- Upper half of a small slide carriage; the payload is bolted to it. Heights are from the slide's underside.
- Payload plate: four M3 screws on 28 x 15 mm, tightened from above with one tool. The plate must pass over a coupling that reaches 21.5.
- Lower half: 35.5 x 22, joint face at 14. It has M1.6 threaded inserts, 3 deep, on 15 x 17, and two 2.3 mm locating holes, 2.4 deep, 7 either side of centre.
- A 5 mm lead screw runs through at 14. Its nut, 9 x 9 x 12, lies half in this part and must stay free: about 0.4 to each side, 0.5 upwards, and no contact at its ends, where the lower half's pocket is 12.06 long.
- Load: 40 N across the travel, lifting included.
- Make 10,000 a year.

This half does not slide, so it can be stiffer than a bearing plastic: PA6-GF30, moulded.

The plate is 3 mm thick with its top at 22 mm, which clears the coupling by 0.5 mm. Under each 3.4 mm payload hole is a slot 5.6 mm wide, open to the side. An M3 nut slides in and cannot turn, so no second tool is needed.

M1.6 x 8 screws sit in counterbores 2.2 mm deep, below the payload's face, and reach 2.2 mm into the inserts. At 0.1 N m each clamps with about 310 N, far above its share of a 40 N lift. Forked posts under the heads carry that force down to the joint.

The nut's pocket is 9.8 mm wide at its mouth and 5 mm high, which gives the float asked for. It is 12.66 mm long, so the nut's ends touch only the lower half. Two 2 mm pegs locate the halves.

The part in build123d (millimetres):

```python
"""Carriage top. The origin is on the base, under the carriage's middle."""

from build123d import *

DRAFT = 0.6  # degrees, on all mouldings
STOCK = 0.3  # by which the nut pocket's corner radius is smaller than its lead-in's; no face of this part is machined
LEAD_IN, ROOT_R = 0.3, 0.6  # chamfer where pieces go together; radius in inside corners
AXIS_Z = 14  # screw centre above the base
CARRIAGE_L, CARRIAGE_W, CARRIAGE_TOP, CARRIAGE_R = 35.5, 22, 22, 2
PLATE_T, PLATE_EDGE_R = 3, 0.5
LOAD_HOLE_D, LOAD_PITCH_X, LOAD_PITCH_Y = 3.4, 28, 15  # for M3
LOAD_NUT_SLOT = 5.6  # under each of those holes, open to the side: keeps an M3 nut, ISO 4032, from turning
JOIN_PITCH_X, JOIN_PITCH_Y = 15, 17
JOIN_HOLE_D, JOIN_BORE_D, JOIN_BORE_L = 1.8, 3.3, 2.2
POST_W, POST_L, POST_SLOT_W, HOUSE_WALL = 4, 19.2, 1.9, 2
CHANNEL_D = 6  # round the screw
PEG_D, PEG_L, PEG_Y, PEG_BOSS_D = 2, 2, 7, 3.6
NECK_W = 12.4
NUT_S = 9
NUT_L = 12
NUT_PLAY, NUT_END_PLAY = 0.8, 0.06  # across and along the screw
NUT_POCKET_L, NUT_POCKET_W = NUT_L + NUT_END_PLAY, NUT_S + NUT_PLAY
NUT_POCKET_R = 1.1
BELOW = (Align.CENTER, Align.CENTER, Align.MAX)


def across(x):
    """The plane across the rail at x, with its origin on the screw's axis."""
    return Plane((x, 0, AXIS_Z), x_dir=(0, 1, 0), z_dir=(1, 0, 0))


def nut_pocket(length, width, bay_w):
    """The nut's pocket as moulded and the two cored bays beside it, as they lie in the carriage's joint face."""
    wall_x = length / 2 + HOUSE_WALL
    bay = CARRIAGE_L / 2 - HOUSE_WALL - wall_x
    with BuildSketch(Plane.XY.offset(AXIS_Z)) as sketch:
        RectangleRounded(length, width, NUT_POCKET_R - STOCK)
        with GridLocations(2 * wall_x + bay, 0, 2, 1):
            RectangleRounded(bay, bay_w, 0.4)
    return sketch.sketch


def pocket_mouth(length):
    """The outer edge of the lead-in round the nut's pocket."""
    with BuildSketch(Plane.XY.offset(AXIS_Z)) as sketch:
        RectangleRounded(length + 2 * LEAD_IN, NUT_POCKET_W + 2 * LEAD_IN, NUT_POCKET_R)
    return sketch.sketch


under, pocket_l = CARRIAGE_TOP - PLATE_T, NUT_POCKET_L + 2 * LEAD_IN
block_l = (CARRIAGE_L - JOIN_PITCH_X + POST_W) / 2
with BuildPart() as part:
    with BuildSketch(Plane.XY.offset(under)):
        RectangleRounded(CARRIAGE_L, CARRIAGE_W, CARRIAGE_R)
    extrude(amount=PLATE_T)
    fillet(part.edges().group_by(Axis.Z)[-1], PLATE_EDGE_R)
    # House over the nut, with two locating pegs; a block at each end, forked under the joining screws' heads and slotted for the payload's nuts
    with BuildSketch(Plane.XY.offset(under)) as spine:
        Rectangle(JOIN_PITCH_X, NECK_W)
        with GridLocations(0, 2 * PEG_Y, 1, 2):
            Circle(PEG_BOSS_D / 2)
        with GridLocations(CARRIAGE_L - block_l, 0, 2, 1):
            RectangleRounded(block_l, POST_L, 0.4)
        fillet([v for v in spine.vertices() if abs(v.Y) < PEG_Y + 0.1], ROOT_R)
        with GridLocations(JOIN_PITCH_X, JOIN_PITCH_Y + POST_W, 2, 2):
            SlotCenterToCenter(POST_W, POST_SLOT_W, rotation=90, mode=Mode.SUBTRACT)
        with GridLocations(LOAD_PITCH_X, LOAD_PITCH_Y, 2, 2):
            RegularPolygon(LOAD_NUT_SLOT / 2, 6, major_radius=False, rotation=30, mode=Mode.SUBTRACT)
        with GridLocations(LOAD_PITCH_X, LOAD_PITCH_Y + LOAD_NUT_SLOT, 2, 2):
            Rectangle(LOAD_NUT_SLOT, LOAD_NUT_SLOT, mode=Mode.SUBTRACT)
    extrude(amount=AXIS_Z - under, taper=DRAFT)
    with Locations((0, PEG_Y, AXIS_Z), (0, -PEG_Y, AXIS_Z)):
        Cylinder(PEG_D / 2, PEG_L, align=BELOW)
    chamfer(part.edges().group_by(Axis.Z)[0], LEAD_IN)
    extrude(nut_pocket(pocket_l, NUT_POCKET_W, CHANNEL_D + 0.4), amount=under - AXIS_Z, taper=DRAFT, mode=Mode.SUBTRACT)
    extrude(pocket_mouth(pocket_l), amount=1.5 * LEAD_IN, taper=45, mode=Mode.SUBTRACT)
    with Locations(across(0)):
        Cylinder(CHANNEL_D / 2, CARRIAGE_L, mode=Mode.SUBTRACT)
    with Locations((0, 0, CARRIAGE_TOP)):
        with GridLocations(LOAD_PITCH_X, LOAD_PITCH_Y, 2, 2):
            Hole(LOAD_HOLE_D / 2, PLATE_T)
        with GridLocations(JOIN_PITCH_X, JOIN_PITCH_Y, 2, 2):
            CounterBoreHole(JOIN_HOLE_D / 2, JOIN_BORE_D / 2, JOIN_BORE_L, CARRIAGE_TOP - AXIS_Z)

result = part.part
```
